One a year: the moving table top of a desktop assembler. Everything the robot works on is fixed to it and must keep its place.

Origin: middle of the carrier's guide blocks, y to the rear. Below lies the carrier, 142 wide, y = -67.5 to 83.5, with M3 threads at x = ±57.15, y = -35 and 77.5.

On top:
- build block, 96 × 78, centred at (0, 44.5); M3 threads at x = ±42, y = 27.5 and 61.5. It takes 32 N downward.
- tool rack, foot from x = 56.5 to 71; M3 threads at x = 64.2, y = 18.75 and 60.75.
- two feeders at x = -26 and 0, y = -93.5 to -1.5; M3 fixings at y = -81.5 (threaded) and -9.5 (clear hole).

Two 4 mm dowels at (±34, 44.5) locate carrier and build block. A key must pass at (29, 0.25) and (36, 0.25), and a cable is tied at (-67, -108). Stay within x = ±80 and y = -130 to 90.

One pair of dowels lines up carrier, plate and build block, so the plate has to be flat, stiff and able to grip pins. I use 6061 aluminium, 6.35 thick. It holds each 4 mm dowel over more than one and a half diameters and gives full M3 threads. Steel would add nearly 1 kg to a moving table.

It is 142 wide like the carrier and 203 long. The rear edges are flush, and the front overhangs the carrier by 52 to carry the feeders.

The build block and rack are screwed on from below before the plate meets the carrier. Their holes are countersunk, so the heads lie under the surface and the plate seats flat. Each feeder's front screw also comes from below, where the overhang leaves it reachable. Its rear one would be covered by the carrier, so it goes in from above into a thread.

A laser-cut blank gives the outline. All holes are then machined from below, with the dowel holes reamed to 3.98 for a press fit. Two 4.5 holes pass the key.

The model, in build123d:

```python
"""Bed plate."""

from build123d import *

CLEAR = {2: 2.2, 2.5: 2.9, 3: 3.4, 4: 4.5, 5: 5.5}
SINK_D = 7.4
PLUNGER_HOME = 5.25
Y_SETTING_SCREWS = [(-16, 14), (-23, 14)]
PLATE = 6.35
CLAMP_L = 40
Y_RAIL_X = 57.15
Y_IDLER_Y = -165
PULLEY_BLOCK_D = 20
BED_Y = -82.5
BED_W, BED_ENDS, BED_R = 142, (-119.5, 83.5), 4
Y_CLAMP_Y = -11
BED_SCREWS = [(x, y) for x in (-Y_RAIL_X, Y_RAIL_X) for y in (-35, 77.5)]
TIE_HOLE = (-67, -108)
KEY_HOLE_D = 4.5  # over the Y switch's setting screws
BUILD_Y = 44.5
BUILD_SCREWS = [(x, y) for x in (-42, 42) for y in (-17, 17)]  # from below
BED_DOWEL_D = 4
BED_DOWEL_X = (-34, 34)
BED_DOWEL_SEAT = BED_DOWEL_D - 0.02
RACK_AT = (56.5, 39.75)
RACK_PITCH = 21
RACK_PLACES = (-RACK_PITCH, RACK_PITCH)
RACK_TOOL_X = 7.7
FEEDER_X, FEEDER_Y = (-26, 0), -93.5
FEEDER_FIX_Y = (12, 84)
Y_RANGE = (Y_IDLER_Y + PULLEY_BLOCK_D / 2 - (BED_Y + Y_CLAMP_Y - CLAMP_L / 2), 80)
Y_HOME = BED_Y + Y_CLAMP_Y + CLAMP_L / 2 + Y_RANGE[1]
Y_SWITCH_AT = (13, Y_HOME + PLUNGER_HOME)
Y_SETTING_AT = [(Y_SWITCH_AT[0] - u, Y_SWITCH_AT[1] - v) for u, v in Y_SETTING_SCREWS]
UP = (0, 0, 1)
DOWN = (0, 0, -1)
RIGHT = (1, 0, 0)
AFT = (0, 1, 0)
STANDING = (Align.CENTER, Align.CENTER, Align.MIN)


def facing(point, way):
    """A place whose z points along way."""
    return Plane(point, AFT if way[0] else RIGHT, way).location


def block(x, y, z, mode=Mode.ADD):
    with Locations((x[0], y[0], z[0])):
        Box(x[1] - x[0], y[1] - y[0], z[1] - z[0], align=Align.MIN, mode=mode)


def rods(points, way, d, length, mode=Mode.ADD):
    with Locations(*[facing(p, way) for p in points]):
        Cylinder(d / 2, length, align=STANDING, mode=mode)


def holes(points, way, d, depth):
    rods(points, way, d, depth, Mode.SUBTRACT)


def countersinks(points, way, d, mouth):
    with Locations(*[facing(p, way) for p in points]):
        Cone(mouth / 2, d / 2, (mouth - d) / 2, align=STANDING, mode=Mode.SUBTRACT)


def flush_holes(points, way, depth):
    """Countersunk holes for M3 screws."""
    holes(points, way, CLEAR[3], depth)
    countersinks(points, way, CLEAR[3], SINK_D)


def about(width, middle=0):
    return middle - width / 2, middle + width / 2


def level(points, z):
    return [(x, y, z) for x, y in points]


RACK_SCREWS = [(RACK_TOOL_X, y) for y in RACK_PLACES]
KEY_HOLES = [(x, y - BED_Y - Y_RANGE[1]) for x, y in Y_SETTING_AT]
BED_DOWELS = [(x, BUILD_Y) for x in BED_DOWEL_X]

with BuildPart() as bed:
    block(about(BED_W), BED_ENDS, (-PLATE, 0))
    fillet(bed.edges().filter_by(Axis.Z), BED_R)
    holes(level(BED_SCREWS + [TIE_HOLE], 0), DOWN, CLEAR[3], PLATE)
    holes(level(KEY_HOLES, 0), DOWN, KEY_HOLE_D, PLATE)
    holes(level(BED_DOWELS, 0), DOWN, BED_DOWEL_SEAT, PLATE)
    holes([(x, FEEDER_Y + FEEDER_FIX_Y[1], 0) for x in FEEDER_X], DOWN, 3, PLATE)
    flush_holes([(x, FEEDER_Y + FEEDER_FIX_Y[0], -PLATE) for x in FEEDER_X], UP, PLATE)
    flush_holes([(x, BUILD_Y + y, -PLATE) for x, y in BUILD_SCREWS], UP, PLATE)
    flush_holes([(RACK_AT[0] + x, RACK_AT[1] + y, -PLATE) for x, y in RACK_SCREWS], UP, PLATE)

result = bed.part
```
